- Job: cover the seam between a robot arm's fixed foot and its turning base housing, and hide the metal clamp in that seam.
- Datum: top face of the light ring on the foot, z = 0, about the vertical axis. The ring is about 181 mm across.
- Clamp: 176 mm outside diameter, from z = 1 to 19 mm. It stands still.
- Turning housing: 180 mm outside diameter, lower edge at z = 21 mm, up to 120°/s. The cover must not drag on it.
- Fitted last. It has to come over the finished arm from the tool end, past bends and 180 mm housings.
- Must come off for service without damage to the clamp.
- Sees dust, splashes and cleaning cloths; carries no load. Seals inside the joint keep water out.
- 1,500 a year.

The cover has to pass parts larger than its own seat, so it must stretch and return. A closed EPDM ring does that and leaves no joint for dirt to enter. It is pressed in a mould.

The ring is moulded, and drawn, with a bore of 173 mm and an outside of 176.96 mm, so the wall is just under 2 mm. Stretched over the clamp and a thin film of peel-off adhesive, its outside comes to 180 mm, flush with the housing.

A ring moulded to the clamp's own size wouldn't grip it. A moulded bore of this size scatters by about 0.9 mm either way, so a large one would stand up to 0.5 mm off the clamp all round, and the film is only 0.02 mm thick. From 173 mm, the ring sits stretched by 1.2 to 2.3% and holds itself.

The ring is moulded 20.5 mm wide, and the stretch takes about 0.2 mm off that. Standing on the light ring, it covers the clamp's whole width and ends about 0.7 mm below the turning housing. Moulded at the full 21 mm, it would have only 0.2 mm there, and a wide one could rub. Both outer edges have a 0.15 mm chamfer.

The part in OpenSCAD (millimetres):

```openscad
// Base band.

$fn = 360;

GLUE_GAP = 0.02;
BAND = 21;
BAND_GAP = 0.5;
FREE_BORE = 173;  // as moulded; the ring grips the 176 mm clamp by its stretch
CHAMFER = 0.15;

thick = 2;

// A band sits on a film of adhesive that peels off for service.
module band_section(r, thick, width) {
    polygon([
        [r - thick + GLUE_GAP, 0],
        [r - CHAMFER, 0],
        [r, CHAMFER],
        [r, width - CHAMFER],
        [r - CHAMFER, width],
        [r - thick + GLUE_GAP, width]
    ]);
}

rotate_extrude()
    band_section(FREE_BORE / 2 + thick - GLUE_GAP, thick, BAND - BAND_GAP);
```
